- Spilt drinks collect in a gutter on top of a robot's base. This part leads them past the electronics to the floor.
- Datum: top face of the 5 mm base plate, on the part's axis.
- Plate: hole of 16.4 mm. The base's outer skirt ends 8 mm below the datum; drops must fall clear of it.
- Deck at z = 145 to 149: a rubber grommet with an 18 mm bore steadies the part, which is pushed in from above.
- Gutter: underside at z = 211. Its spout, 9 mm across, hangs down to z = 197.5 and must find its way in when the shell is lowered.
- The part has to stay put without tools or glue.
- A turning tyre comes within 14 mm of the axis.
- Load: its own weight and a trickle of sugary or salty liquid.
- 6,000 a year.

Nothing here needs strength, but the pipe must not rust, and it has to locate itself. I use aluminium tube, 18 mm outside and 14 mm bore, sawn to 220 mm and anodised. The outside fits the grommet and stays 5 mm from the tyre.

The foot is turned down to 16 mm over 9.5 mm. This spigot drops into the plate's hole, and the shoulder above it stands on the plate. The spigot ends 9.5 mm below the datum, 1.5 mm lower than the skirt, so drops fall clear.

The top then stands at z = 210.5, only 0.5 mm under the gutter. The pipe can't rise out of its hole, and needs no fastener. The spout hangs 13 mm deep in the bore with over 2 mm of room all round. A 45° countersink opens the mouth to 16 mm and guides the spout in.

The part in build123d (millimetres):

```python
"""Drain pipe."""

import math
from functools import cache
from build123d import *

PIPE, PIPE_SPIGOT, PIPE_MOUTH = (18, 14, 220), (16, 9.5), 16  # outside, bore and length; diameter and length


def rounded_line(corners, closed=False):
    """A line through corners (x, y) or (x, y, radius)."""
    points, count, runs = [Vector(*c[:2]) for c in corners], len(corners), []
    for k, (corner, here) in enumerate(zip(corners, points)):
        if len(corner) < 3 or corner[2] <= 0:
            runs.append((here, None, here))
            continue
        back, ahead = (points[k - 1] - here).normalized(), (points[(k + 1) % count] - here).normalized()
        half = math.acos(back.dot(ahead)) / 2
        reach, bulge = corner[2] / math.tan(half), corner[2] * (1 / math.sin(half) - 1)
        runs.append((here + back * reach, here + (back + ahead).normalized() * bulge, here + ahead * reach))
    edges = []
    for k, (start, middle, end) in enumerate(runs):
        if middle is not None:
            edges.append(Edge.make_three_point_arc(start, middle, end))
        if closed or k < count - 1:
            edges.append(Edge.make_line(end, runs[(k + 1) % count][0]))
    return Wire(edges)


def region(corners):
    return Face(rounded_line(corners, closed=True))


@cache
def make_drain_pipe():
    """Its shoulder stands on the bottom plate, the gutter keeps it down, and a spout hangs free in its mouth.

    Here z = 0 is the spigot's lower end, 9.5 mm below the brief's datum.
    """
    (outside, bore, length), (spigot, shoulder) = PIPE, PIPE_SPIGOT
    return turned([(bore / 2, 0), (spigot / 2 - 0.5, 0), (spigot / 2, 0.5), (spigot / 2, shoulder), (outside / 2, shoulder), (outside / 2, length),
                   (PIPE_MOUTH / 2, length), (bore / 2, length - (PIPE_MOUTH - bore) / 2)])


def turned(corners, axis=Axis.Z):
    with BuildPart() as body:
        with BuildSketch(Plane.XZ):
            add(region(corners))
        revolve(axis=axis)
    return body.part


result = make_drain_pipe()
```
